A flooded propeller motor needs its shaft. Count from the rotor bell's outer face, toward the motor.

The bell is 4.6 mm thick with a 4 mm hole, and must sit fast on the shaft. The propeller is screwed to the bell, so the shaft carries no drive torque; it keeps the bell centred at 5,500 rpm. Two plain bushes with 4 mm bores guide it. Their flanges' outer faces lie at 4.75 and 31.25 mm. A bought collar, 5 mm wide, locks on from 31.3 mm with an M2.5 set screw at its middle.

Thrust is 25 N both ways. Toward the motor, the bell bears on the near flange. Away from it, the shaft must hold the bell and pull the collar against the far flange. There is room to 41 mm, and 9 mm behind the bell, 8 mm across. For service the shaft must draw out through its bushes. Sea water, no grease; 12,000 a year.

Thrust away from the motor tries to pull the bell off, and a press fit alone is a poor guard against that. So the shaft has a head, 6 mm across and 1.3 high, behind the bell. At 12,000 a year it is upset from 316 wire, which wastes no bar, and the shank is then ground.

Under the head the shank is 4.03 mm, a press fit in the bell. From there on it is 3.96 mm and runs free in the bushes.

At 33.8 mm, under the collar's set screw, a neck of 3.4 mm takes the screw's point. Any burr it raises stays below the running diameter, so the shaft still draws out through the bushes. The neck is also the weakest section, and 25 / 9.1 mm² is under 3 MPa.

The shaft ends at 37 mm, just past the collar, with a taper that finds the bushes.

The part in build123d (millimetres):

```python
"""Rotor shaft. The bell drives the propeller. The shaft only centres it, and carries thrust from its head to the collar.
Z runs along the axis toward the motor; the bell's outer face lies at z = -36.5."""

from build123d import *

MOTOR_SEAT = -6
BUSH_LIP = 0.75
SHAFT_D = 4
SHAFT_LENGTH = 37
SHAFT_COLLAR_WIDTH = 5
HEAD_R = 3
HEAD_HEIGHT = 1.3
BELL_Z = -36.5
BELL_THICK = 4.6
BELL_FACE = BELL_Z + BELL_THICK
SHAFT_COLLAR_Z = MOTOR_SEAT + BUSH_LIP + 0.05
SET_SCREW_Z = SHAFT_COLLAR_Z + SHAFT_COLLAR_WIDTH / 2


def section(points, plane=Plane.XZ):
    """A closed outline through points (u, v); a third number is the radius of the arc that ends there, positive if clockwise."""
    with BuildSketch(plane) as outline:
        with BuildLine():
            for start, end in zip(points, points[1:] + points[:1]):
                if len(end) == 3:
                    RadiusArc(start[:2], end[:2], end[2])
                else:
                    Line(start[:2], end)
        make_face()
    return outline.sketch


SHAFT_TIGHT, SHAFT_FREE, SHAFT_NECK = SHAFT_D / 2 + 0.015, SHAFT_D / 2 - 0.02, SHAFT_D / 2 - 0.3
SHAFT_OUTSIDE = [(SHAFT_TIGHT, BELL_Z), (SHAFT_TIGHT, BELL_FACE - 0.5), (SHAFT_FREE, BELL_FACE),
                 (SHAFT_FREE, SET_SCREW_Z - 1.3), (SHAFT_NECK, SET_SCREW_Z - 1), (SHAFT_NECK, SET_SCREW_Z + 1),
                 (SHAFT_FREE, SET_SCREW_Z + 1.3), (SHAFT_FREE, BELL_Z + SHAFT_LENGTH - 0.5), (SHAFT_NECK, BELL_Z + SHAFT_LENGTH)]
SHAFT_HEAD = [(0, BELL_Z - HEAD_HEIGHT), (HEAD_R - 0.3, BELL_Z - HEAD_HEIGHT), (HEAD_R, BELL_Z - HEAD_HEIGHT + 0.3), (HEAD_R, BELL_Z)]
points = [*SHAFT_HEAD, *SHAFT_OUTSIDE, (0, BELL_Z + SHAFT_LENGTH)]

with BuildPart() as piece:
    revolve(section(points), Axis.Z)

result = piece.part
```
